The suction fan of a window robot turns at 21,000 rpm. Its impeller is moulded with open blades, and this part closes them on the inlet side.

Datum: glass z = 0, fan axis as centre, mm.

- Impeller: 64 across, PA6-GF30. Nine blades end at z 30 and run from radius 14.4 to 31.7.
- Must join every blade for good, run true with them and stay within 64 across.
- Inlet: a fixed ring, 25 across outside, rises into the eye up to z 30.5. It mustn't touch, but little air may leak back past it.
- Fixed floor below: z 28.
- Damp air, 0 to 40 °C outside.
- 100,000 a year.

To join nine thin blade tips I weld, and welding wants the same plastic on both sides: PA6-GF30. Injection moulding gives a flat, balanced ring.

The disc is 1.2 mm thick, from z 28.8 to 30, which leaves 0.8 mm above the fixed floor. Its tips run at π x 0.064 x 350 = 70 m/s. The hoop stress stays under density times speed squared, 1,360 x 70² = 6.7 MPa, low for this material.

The eye is 26 mm across. That leaves 0.5 mm round the inlet ring: close enough to limit the leak, wide enough for runout.

A lip round the eye rises 0.8 mm between the inner ends of the blades. At 28.6 mm across its foot, it has about 0.1 mm of play to them, so it centres the shroud before the weld. That alone doesn't make it run true: 0.1 mm off the axis, the 4.5 g shroud pulls with 0.0045 x 0.0001 x 2,200² = 2.2 N, turning with the fan. So each impeller must be balanced after the weld, by grinding a little off its back plate. The lip also lengthens the narrow gap at the inlet. The other face is flat, and the mould parts there.

CAD program (build123d, mm):

```python
"""Impeller shroud. Welded on the blades; its lip centres it between their tips."""

from build123d import *

FAN_D = 64.0
FAN_EYE = 26.0
Z_BLADES = 30.0
SHROUD_T = 1.2


def turned(*points):
    """The points (r, z), revolved about z."""
    with BuildPart() as p:
        with BuildSketch(Plane.XZ):
            Polygon(*points, align=None)
        revolve(axis=Axis.Z)
    return p.part


eye, low = FAN_EYE / 2, Z_BLADES - SHROUD_T
with BuildPart() as p:
    add(turned((eye, low), (FAN_D / 2, low), (FAN_D / 2, Z_BLADES), (eye + 1.3, Z_BLADES), (eye + 1.1, Z_BLADES + 0.8), (eye, Z_BLADES + 0.8)))

result = p.part
```
